- Keeps two folded quadcopter arms from swinging while the craft is carried. The user fits and frees them by hand.
- Datum: the middle of an upright metal face, 38 mm wide and 21 mm high, between two plates 21 mm apart.
- The face has two M3 threads at ±6 mm, 6.5 mm below the middle, and a 9 mm opening 3.5 mm above it that must stay free.
- The arms are 16 mm tubes, square to the face, with axes at ±27 mm and mid-height. Each swings in from the outer side.
- A thicker sleeve on each tube ends 6.5 mm in front of the face.
- Two 1.1 mm antenna cables run along one of the tubes where it meets the clip, about 9 mm from its axis toward the face's middle, and 7 and 8.5 mm below it.
- Each arm's vertical pivot is 37 mm in front of the face. Its weight can ask 0.8 N·m about it.
- 0 to 35 °C. Two per craft, 1,000 a year.

Both arms can be held by one flat piece with a pair of spring jaws at each end. A flat piece needs no mould at 1,000 a year, so I rout it from 5 mm PA6-GF30 plate. That thickness stays clear of the sleeves.

The jaws open outward, the way the tubes come in. The mouth is 15.05 mm, so each jaw springs about 0.48 mm as a 16 mm tube passes. It flares to 16.8 mm as a lead-in. The jaws thicken from about 2 mm to 3 mm toward the root, which spreads the bending, and a 1.4 mm radius joins them to the body.

The clip's middle is 34.5 mm from the pivot, so the arm's weight pulls with 0.8 / 0.0345 = 23 N. I estimate that the arm lets go at 1.3 N·m, or 38 N, still easy by hand. This is to be tested.

The body is 20.6 mm high, 0.2 mm clear of each plate, with two 3.4 mm screw holes and a 9 mm hole over the opening.

The bore fits the bare tube. With the two 1.1 mm antenna cables beside the tube, the lower jaw would pinch them as that arm folds. A groove in the clip wouldn't cure this: only 0.5 mm is left between the jaw and the plate, and behind the clip the cables, at 27 - 9 = 18 mm from the middle, would meet the metal, which reaches to 19 mm. So I ask the arm tube's designer to lead them past the clip inside the tube: in at its open inner end, as the motor's wires go, and out through a 4 mm hole with rounded edges at mid-height in the tube's side, 60 mm from the pivot. Until the cables run there, that arm must not be folded into the clip.

The part in CadQuery (millimetres):

```python
"""Park clip. Routed from nylon plate, with jaws for a folded arm at each end."""

from math import sqrt
import cadquery as cq

SIDES = (1, -1)
CLEAR = {2: 2.4, 2.5: 2.9, 3: 3.4, 4: 4.5}
HUB_GAP = 21
PIVOT_XY = 27
TUBE_D = 16  # bare: the antenna cables must pass the clip inside the tube
CLIP_JAW_R, CLIP_MOUTH, CLIP_LEAD, CLIP_FLARE, CLIP_TIP = 10, 15.05, 5.5, 16.8, 19
CLIP_ROOT = 9.2
CLIP_BLEND = 1.4
CLIP_OFFSET = 1.8  # of the jaws' back from the bore, so that they thicken toward the root
CLIP_GRIP = 0.1  # each jaw's tip is cut to reach this far into the tube, and presses it into its seat
PARK_T, PARK_SCREW = 5, (6, 4)  # thickness; the screw holes' distance from the middle and height above the lower plate
SEAT_WINDOW_D = 9
SEAT_WINDOW_Z = 14

bore, mouth = TUBE_D / 2, CLIP_MOUTH / 2
throat = -sqrt((bore - CLIP_GRIP) ** 2 - mouth ** 2)
curl = (throat ** 2 + (bore - mouth) ** 2) / (2 * (bore - mouth))  # tangent to the bore
along = CLIP_ROOT - CLIP_BLEND - CLIP_OFFSET
hollow = cq.Vector(along, sqrt((CLIP_JAW_R + CLIP_BLEND) ** 2 - along ** 2))  # the middle of the root's blend
heel = hollow.normalized() * CLIP_JAW_R + cq.Vector(CLIP_OFFSET, 0)

high = HUB_GAP / 2 - 0.2

# One jaw and its quarter of the block, drawn from the middle of the tube
clip = (
    cq.Workplane("XY", origin=(-PIVOT_XY, 0, 0))
    .moveTo(bore, 0)
    .threePointArc((bore * sqrt(0.5), bore * sqrt(0.5)), (0, bore))
    .radiusArc((throat, mouth), -curl)
    .lineTo(-CLIP_LEAD, CLIP_FLARE / 2)
    .lineTo(-CLIP_LEAD, CLIP_TIP / 2)
    .lineTo(CLIP_OFFSET, CLIP_JAW_R)
    .radiusArc((heel.x, heel.y), CLIP_JAW_R)
    .radiusArc((CLIP_ROOT, hollow.y), -CLIP_BLEND)
    .lineTo(CLIP_ROOT, high)
    .lineTo(PIVOT_XY, high)
    .lineTo(PIVOT_XY, 0)
    .close()
    .extrude(PARK_T)
)
clip = clip.mirror("XZ", union=True).mirror("YZ", union=True)

window = (
    cq.Workplane("XY")
    .center(0, SEAT_WINDOW_Z - HUB_GAP / 2)
    .circle(SEAT_WINDOW_D / 2)
    .extrude(PARK_T)
)
screws = (
    cq.Workplane("XY")
    .pushPoints([(s * PARK_SCREW[0], PARK_SCREW[1] - HUB_GAP / 2) for s in SIDES])
    .circle(CLEAR[3] / 2)
    .extrude(PARK_T)
)

result = clip.cut(window).cut(screws)
```
